Closes the back of a robot's wrist over a small motor and its plugs. The wrist swings 120° each way inside a fork, and the cap swings with it.

Datum: the swing axis, with the tool pointing down.

- The wrist housing ends in a flat face 28 mm above the axis, about 89 mm long and 62 mm wide across the fork.
- Two M3 threads in that face, 30 mm to each side of the axis, on the long middle line.
- The motor's back reaches 40.5 mm above the axis. Its cables leave upward and need room to 60 mm.
- The fork is 66 mm wide at its narrowest. Its root lets nothing pass beyond 71 mm from the axis.
- Must come off with a hex key; IP30; visible.
- 300 a year.

The height is caught between the cables and the fork. The cap's top lies 64 mm above the axis. With a 2.2 mm wall that leaves 61.8 mm inside for the plugs and their bends.

A square top 89 mm long would strike the fork's root as the wrist swings. So the ends slope in to 56 mm at the top, with 11 mm rounds, and the farthest point is 68 mm from the axis. Across the fork the cap is 62 mm at the seam, like the housing, and leaves 2 mm each side.

It is injection moulded in PC-ABS and painted to match. The flat sides lean in by 0.6° from the seam, so that it leaves the mould while the seam still fits the housing.

Two posts carry the M3 screws down to a 3 mm floor at the seam. The heads lie deep in 6.5 mm wells, out of the fork's way.

The model, in FreeCAD:

```python
"""Tilt cap."""

import math
import FreeCAD as App
import Part
from FreeCAD import Vector

FLANGE_DROP = 72
DRAFT, MOULD_DRAFT = 1.5, 0.6
WELL_D, WELL_FLOOR, WELL_PLAY = 6.5, 3, 0.8  # round and under the heads of the covers' screws; round their shanks, for the mouldings' shrinkage
GEAR_14_LENGTH = 20
COVER_WALL = 2.2
TILT_HALF, TILT_EDGE, TILT_SEAM, TILT_TOP = 31, 9, 28, 64
TILT_SIDE = (37, 46, 28)  # half widths at the housing's lower face, at the belly and at the cap's top
FLANGE_T = 8
TILT_FACE = FLANGE_T - FLANGE_DROP + GEAR_14_LENGTH
TILT_CAP_TAPS = [Vector(30, 0, TILT_SEAM), Vector(-30, 0, TILT_SEAM)]


def screw_posts(places, height):
    """Keeps a post for each screw out of a cover's room."""
    r = (WELL_D + 4) / 2
    top = r + height * math.tan(math.radians(MOULD_DRAFT))
    return [Part.makeCone(r, top, height, place + Vector(0, 0, -2)) for place in places]


def well_pins(places, height, screw=3, d=WELL_D):
    """The mould's pins that leave a well for each screw."""
    mouth = d / 2 + (height - WELL_FLOOR) * math.tan(math.radians(MOULD_DRAFT))
    pins = []
    for place in places:
        shank = Part.makeCylinder((screw + WELL_PLAY) / 2, WELL_FLOOR, place)
        head = Part.makeCone(d / 2, mouth, height - WELL_FLOOR, place + Vector(0, 0, WELL_FLOOR))
        pins.append(shank.fuse(head))
    return pins


def leaning(seam, y):
    """Tips a cover's side at y inward about its seam, for the mould's draft."""
    tip = App.Rotation(Vector(1, 0, 0), math.copysign(MOULD_DRAFT, y))
    return App.Placement(Vector(0, 0, 0), tip, Vector(0, y, seam))


def drafted(outline, half, edge, inset=0, seam=None):
    """A body with flat sides and round edges, drafted both ways from y = 0. outline(y, inset) is its side view."""
    lean = inset + half * math.tan(math.radians(DRAFT))
    near, far = outline(-half, lean), outline(half, lean)
    if seam is not None:
        near = near.transformed(leaning(seam, -half).toMatrix())
        far = far.transformed(leaning(seam, half).toMatrix())
    body = Part.makeLoft([near, outline(0, inset), far], True, True)
    sides = sorted(body.Faces, key=lambda f: f.CenterOfMass.y)
    return body.makeFillet(edge, sides[0].Edges + sides[-1].Edges)


def tilt_outline(y, inset):
    """Side view of the wrist housing with its cap: a belly round the swing axis. It runs on below the housing's lower face."""
    face, belly, top = TILT_SIDE
    low = TILT_FACE - 20
    right = [(face - 4, low, 11), (belly, -8, 40), (belly - 1, TILT_SEAM + 2, 40), (top, TILT_TOP, 11)]
    corners = right + [(-x, z, r) for x, z, r in reversed(right)]
    points = [Vector(x, y, z) for x, z, r in corners]

    arcs = []
    for k, (x, z, r) in enumerate(corners):
        corner = points[k]
        back = (points[k - 1] - corner).normalize()
        ahead = (points[(k + 1) % len(points)] - corner).normalize()
        inward = (back + ahead).normalize()
        half_angle = back.getAngle(ahead) / 2
        centre = corner + inward * (r / math.sin(half_angle))
        reach = r / math.tan(half_angle)
        share = (r - inset) / r
        start = centre + (corner + back * reach - centre) * share
        middle = centre - inward * (r - inset)
        end = centre + (corner + ahead * reach - centre) * share
        arcs.append((start, middle, end))

    edges = []
    for k, (start, middle, end) in enumerate(arcs):
        edges.append(Part.Arc(start, middle, end).toShape())
        edges.append(Part.LineSegment(end, arcs[(k + 1) % len(arcs)][0]).toShape())
    return Part.Wire(edges)


def tilt_body():
    return drafted(tilt_outline, TILT_HALF + 2, TILT_EDGE)


def tilt_cap_room():
    room = drafted(tilt_outline, TILT_HALF - COVER_WALL, TILT_EDGE - COVER_WALL - 1, COVER_WALL, TILT_SEAM)
    return room.cut(screw_posts(TILT_CAP_TAPS, 50))


def tilt_cap_body():
    height = TILT_TOP + 6 - TILT_SEAM
    upper = TILT_HALF - height * math.tan(math.radians(MOULD_DRAFT))
    section = Part.makePolygon([
        Vector(-60, -TILT_HALF, TILT_SEAM),
        Vector(-60, TILT_HALF, TILT_SEAM),
        Vector(-60, upper, TILT_SEAM + height),
        Vector(-60, -upper, TILT_SEAM + height),
        Vector(-60, -TILT_HALF, TILT_SEAM),
    ])
    return tilt_body().common(Part.Face(section).extrude(Vector(120, 0, 0)))


cap = tilt_cap_body()
cap = cap.cut(tilt_cap_room())
cap = cap.cut(well_pins(TILT_CAP_TAPS, 50))

result = cap
Part.show(result)
```
